Closes the linkage opening at the back of a moulded relay housing and keeps the sliding parts in.

- Datum: lower left corner of the opening as seen from the relay's front (lower right from the back), on the cover's seat. "Left" below is meant the same way.
- Opening 40.6 × 16.6 mm, with walls 7 mm deep. Hooks find free space behind the long walls' inner edges from 0 to 4.6 mm and from 20.2 to 25.2 mm from the left; guides, bracket seats and partitions stand beside these stretches. The recess round the opening is 4 mm deep from the housing's mounting face; from 9.9 mm up, its rim stands back 1.5 mm from that face. It extends at least 1.2 mm below, 0.8 mm above and 0.2 mm to each side.
- Two bars slide sideways with rear faces 5.2 mm deep; their spines lie 2.0 to 4.9 and 11.9 to 14.8 mm up.
- A lever's rear face is 3.4 mm deep, centred 8.9 mm up, and travels between 31 and 37 mm from the left.
- A 2.6 mm spring lies sideways, its axis 14.4 mm up and 4.25 mm deep. Its seat is open to the back near 40 mm from the left.
- Fitted once, by hand, without tools.
- 50,000 a year.

The cover is a 1.5 mm plate in glass-filled PBT, moulded with everything it needs on its inner side. It sits 2.5 mm below the housing's mounting face, so it can't touch what the housing is mounted on.

Two ribs, 1.2 mm wide, reach 5.0 mm deep behind the bars' spines and leave 0.2 mm. A third reaches 3.3 mm deep behind the lever and leaves 0.1 mm. A short block closes the spring's seat.

Four arms hook behind the opening's inner edge, two along each long side. Each is about 0.93 mm thick and 7.05 mm long to its hook. It bends 0.37 mm on the way in, a strain of 1.5 × 0.93 × 0.37 / 7.05² = 1.0%, acceptable for a single fitting. The plate is cut away behind each hook, so the mould can form it without a slide.

The model, in build123d:

```python
"""Back cover. Snaps into the housing and keeps the bars in with two ribs.
The brief's datum is at (2.4, -4, 44.6); x runs to the right as seen from the relay's front, z up, and depth toward -y."""

from build123d import *

DRAFT = 0.55
PLAY = 0.2
PLATE_BACK = -4
LEDGE = -11
PASSAGE = (44.6, 61.2)
POLE_Z = 53
BAR_Y = -10
LINK, LINK_ARM, LINK_PIN = (34.6, 53.5), 5.5, 2
BIAS_AT = (LINK[0] + LINK_PIN / 2, BAR_Y + 1.75, LINK[1] + LINK_ARM)
BIAS_D = 2.6
COVER_ENDS, CATCHES = (2.5, 42.6), [(3.2, 6.4), (23.6, 26.8)]


def rect(u0, u1, v0, v1):
    return [(u0, v0), (u1, v0), (u1, v1), (u0, v1)]


def pad(axis, start, end, outline, taper=DRAFT, mode=Mode.ADD):
    """Sketches an outline across an axis and extrudes it from start to end, narrowing by the draft."""
    plane, way = {"x": (Plane.YZ, 1), "y": (Plane.XZ, -1), "z": (Plane.XY, 1)}[axis]
    plane, depth = plane.offset(way * start), way * (end - start)
    with BuildPart(mode=Mode.PRIVATE) as feature:
        with BuildSketch(plane):
            Polygon(*outline, align=None) if isinstance(outline, list) else add(outline)
        extrude(amount=depth)
        if taper:
            draft(feature.faces() - feature.faces().filter_by(plane), plane, taper if depth > 0 else -taper)
    add(feature.part, mode=mode)


def pocket(axis, start, end, outline, taper=DRAFT):
    pad(axis, start, end, outline, taper, Mode.SUBTRACT)


with BuildPart() as cover:
    pad("y", PLATE_BACK, PLATE_BACK + 1.5, rect(*COVER_ENDS, 43.6, 61.8), 0)
    for z in (POLE_Z - 5.1, POLE_Z + 5.1):
        pad("y", PLATE_BACK, BAR_Y + 1, rect(3, 28.5, z - 0.6, z + 0.6))
    pad("y", PLATE_BACK, BAR_Y + 2.7, rect(30, 42.4, LINK[1] - 0.6, LINK[1] + 0.6))
    pad("y", PLATE_BACK, BIAS_AT[1] + (BIAS_D + PLAY) / 2, rect(41.4, COVER_ENDS[1], BIAS_AT[2] - 1.5, BIAS_AT[2] + 1.5))  # shuts the bar spring in its seat
    for left, right in CATCHES:
        for wall, out in [(PASSAGE[0] + 0.1, -1), (PASSAGE[1] - 0.1, 1)]:
            arm = [(PLATE_BACK, -0.07), (LEDGE - 0.05, 0), (LEDGE - 0.05, 0.4), (LEDGE - 1.6, -0.2), (LEDGE - 1.6, -0.85), (PLATE_BACK, -1)]
            pad("x", left, right, [(y, wall + out * z) for y, z in arm], 0)
            pocket("y", PLATE_BACK, 0, rect(left, right, wall - out * 0.07, wall + out * 2), 0)

result = cover.part
```
